Cables between the two ends of an automated vehicle need a straight path along its centreline, with places to tie them and ways in from below.

Supports: two cross members, 100 mm wide, 1,668 mm apart between centres, their corners rounded to 20 mm so that the middle 60 mm of each top is flat, each with an M6 thread on the centreline. There is nothing to rest on between them.

Room, from the centre of the vehicle and the members' tops:
- ±885 mm lengthwise
- ±100 mm sideways, but only ±85 mm at mid-length, where the suspension springs stand
- 79 mm upward, where the lowered deck's ribs come
- 9 mm downward between the members, to the screw heads in the lids of the electrical boxes

Contents: about 20 kg of cables, the thickest 19 mm, many of them rising from electrical boxes underneath. They must not chafe against the deck when it comes down. Make 40 a year.

The long span asks for upright sides. I fold 3 mm DC01 into a channel 136 mm wide and 30 mm high, 1,720 mm long, so it rests on both supports. With 20 kg spread along it and its own 5 kg, the slotted section sags less than 3 mm, which leaves 6 mm over the lid screws. A flat strip would hang into the boxes below.

At 30 mm the sides stand above the thickest cable and stay 49 mm below the deck's ribs.

Eight slots of 150 x 100 mm, 200 mm apart, open the floor. Cables come up through them wherever they leave a box. The 50 mm bars between the slots are what the cables are tied to, and the 12 mm corner radii are kinder to their jackets than sharp ones. They do nothing for cables that cross the slots' straight edges, which would chafe the jackets if they stayed square: I round all slot edges to at least 0.5 mm, above and below, before coating. The slots also take away nearly 3 kg.

Two 6.6 mm holes at ±834 mm take the M6 screws. The tray is powder coated after folding.

The model, in CadQuery:

```python
"""Cable tray."""

import cadquery as cq

CLEAR = {3: 3.4, 4: 4.5, 5: 5.5, 6: 6.6, 8: 9, 10: 11, 12: 13.5, 16: 17.5, 20: 22}  # ISO 273 clearance holes
SHEET, BEND_R = 3, 3  # sheet thickness, inside bend radius
CASTER_X = 834
SLOT_EDGE = 0.5  # least radius on the slots' edges, rounded before coating
TRAY_L, TRAY_W, TRAY_H, TRAY_SLOT, TRAY_SLOT_X, TRAY_SCREWS = 1720, 136, 30, (150, 100), range(-700, 701, 200), [(-CASTER_X, 0), (CASTER_X, 0)]


def make_cable_tray():
    inside = (
        cq.Workplane("XY", origin=(0, 0, SHEET))
        .box(TRAY_L, TRAY_W - 2 * SHEET, TRAY_H, centered=(True, True, False))
        .edges("|X and <Z")
        .fillet(BEND_R)
    )
    slots = (
        cq.Workplane("XY")
        .pushPoints([(x, 0) for x in TRAY_SLOT_X])
        .rect(*TRAY_SLOT)
        .extrude(SHEET)
        .edges("|Z")
        .fillet(12)
    )
    tray = (
        cq.Workplane("XY")
        .box(TRAY_L, TRAY_W, TRAY_H, centered=(True, True, False))
        .edges("|X and <Z")
        .fillet(BEND_R + SHEET)
        .cut(inside)
        .cut(slots)
    )
    # Cables cross the slots' edges, above and below
    around_slots = cq.selectors.BoxSelector((-800, -51, -1), (800, 51, SHEET + 1))
    upright = cq.selectors.ParallelDirSelector(cq.Vector(0, 0, 1))
    tray = tray.edges(around_slots - upright).fillet(SLOT_EDGE)
    screws = cq.Workplane("XY").pushPoints(TRAY_SCREWS).circle(CLEAR[6] / 2).extrude(SHEET)
    return tray.cut(screws)


result = make_cable_tray()
```
